- Function: a steel ballast of 112 kg hangs by its eye on a titanium hook in sea water for weeks. The two metals must not touch, or the steel corrodes fast.
- Datum: the upper edge of the eye's opening. The eye is 15 thick; its opening is 37 wide and 62 high, with 25 of steel above it.
- The steel has two 4.5 mm holes from the top, 13 either side of the middle.
- Hook: 12 thick, up to 20 deep, passing through the opening. Its flat top lies 12 below the datum and covers the eye's full thickness.
- On release the hook tilts by up to 40° as it slips out of the opening, so the room below it must stay free.
- Load: 1.1 kN at rest on deck, 2.2 kN at 2 g.
- One a year.

An inverted U does it: a 12 mm bridge carries the load, and two legs keep the hook's flanks off the steel. Below, it is open, so the hook can tilt and slip out.

Acetal insulates, takes up little water and is hard enough. The hook bears on 12 × 15 = 180 mm², which gives 6 MPa at rest and 12 MPa at 2 g.

The profile is flat and as thick as the eye, so it is laser-cut from 15 mm sheet. It is 36 wide for the 37 opening. The slot is 16 wide, 2 mm a side round the hook, and the legs reach 16 down its flanks.

Two M4 threads, 12 deep, enter from above at ±13. That is the middle of each 10 mm leg, so the thread and its core hole have material all round. The screws only keep the liner in place; the weight presses it home.

The model, in build123d:

```python
"""Eye liner. Insulates the steel weight from the titanium hook.

Y is up: the upper edge of the eye's opening lies at Y = 462, and the hook's flat top at Y = 450.
"""

from build123d import *

EYE_T = 15
HOOK_TOE_Z = 450
LINER_W, LINER_T, LINER_LEG, LINER_SCREW = 36, 12, 16, 13
LEVER_T = 12
PITCH = {3: 0.5, 4: 0.7, 5: 0.8, 6: 1, 8: 1.25, 10: 1.5, 12: 1.75, 16: 1.5}
X, Y, Z = Vector(1, 0, 0), Vector(0, 1, 0), Vector(0, 0, 1)
DOWN = (Align.CENTER, Align.CENTER, Align.MAX)
CUT = Mode.SUBTRACT


def at(point, way=Z, across=None):
    """A place whose Z points along way."""
    way = Vector(way)
    return Plane(point, across or (X if abs(way.X) < 0.5 else Z.cross(way)), way).location


def drill(spots, d, depth):
    with Locations(*spots):
        Cylinder(d / 2, depth, align=DOWN, mode=CUT)


def tap(spots, d, depth):
    """A blind thread, with its core hole three pitches deeper."""
    drill(spots, d, depth)
    drill(spots, d - PITCH[d], depth + 3 * PITCH[d])


def liner_screws(height):
    return [at((k * LINER_SCREW, height, 0), Y) for k in (-1, 1)]


with BuildPart() as liner:
    with BuildSketch():
        with Locations((0, HOOK_TOE_Z + LINER_T)):
            RectangleRounded(LINER_W, LINER_T + LINER_LEG, 1, align=(Align.CENTER, Align.MAX))
        with Locations((0, HOOK_TOE_Z)):
            Rectangle(LEVER_T + 4, LINER_LEG, align=(Align.CENTER, Align.MAX), mode=CUT)
    extrude(amount=EYE_T / 2, both=True)
    tap(liner_screws(HOOK_TOE_Z + LINER_T), 4, 12)

result = liner.part
```
